A gear and two preloaded bearings are stacked on a small hollow spindle and have to be clamped from its end. Measure from the gear's clamping face.

- Spindle: external M8 x 0.5 thread, from 0.3 mm to its end at 3.0 mm.
- The clamping face is the floor of a round recess, 25 mm across and 1.5 mm deep.
- Three keyways break that face out to 5 mm from the axis.
- A pin spanner holds the gear by two 2.5 mm holes, 10 mm either side of the axis. They must stay free while the clamp is tightened.
- The gear is already in its housing by then, in a round bore 34.2 mm across. The bore is open toward the spindle's threaded end, and its mouth lies 11.3 mm out from the clamping face.
- The joint carries 152 N at worst and must keep the bearings' preload. Threadlocker is allowed.
- It turns at up to 820 rpm.
- 900 a year.

With only 3 mm of spindle to hold on to, a standard M8 nut is too thick and has the wrong pitch. I turn a thin one from stainless 303, tapped M8 x 0.5 and 2.5 mm thick, so the spindle's end comes through by 0.5 mm.

The outside is 13 mm. That puts an unbroken ring of contact beyond the keyways, which end 5 mm from the axis, and leaves 2.25 mm to the pin spanner's holes.

Two flats, 11 mm apart, take a tubular spanner. The nut's outer end lies 8.8 mm down the housing's bore, where an open spanner can't swing. A 16 mm tube with an 11 mm slot across its end reaches into the recess, grips the flats over their whole 2.5 mm and passes the pins by 0.75 mm. The pin spanner has to be a wider tube round it. Thread and clamping face belong to the same turned piece, and the bearings need that face square to keep an even preload.

The model, in OpenSCAD:

```openscad
// Ring nut. z runs along the spindle toward the bearings: the clamping face is at z = 30.3, and the nut's free end at 27.8.

$fn = 96;

EDGE = 0.3;
FLOOR = 38.5;
BEARING_BORE = 8;
WHEEL_FROM = 28.8;
WHEEL_RECESS = 1.5;
RING_NUT_D = 13;
RING_NUT_T = 2.5;
RING_NUT_FLATS = 11;

WHEEL_WEB = WHEEL_FROM + WHEEL_RECESS;
JOURNAL_R = BEARING_BORE / 2;
RING_NUT_OUTSIDE = [
    [RING_NUT_D / 2 - EDGE, WHEEL_WEB - RING_NUT_T],
    [RING_NUT_D / 2, WHEEL_WEB - RING_NUT_T + EDGE],
    [RING_NUT_D / 2, WHEEL_WEB]
];

module nut() {
    intersection() {
        rotate_extrude()
            polygon(concat(RING_NUT_OUTSIDE, [
                [JOURNAL_R, WHEEL_WEB],
                [JOURNAL_R, WHEEL_WEB - RING_NUT_T]
            ]));
        translate([-RING_NUT_D, -RING_NUT_FLATS / 2, 0])
            cube([2 * RING_NUT_D, RING_NUT_FLATS, FLOOR]);
    }
}

nut();
```
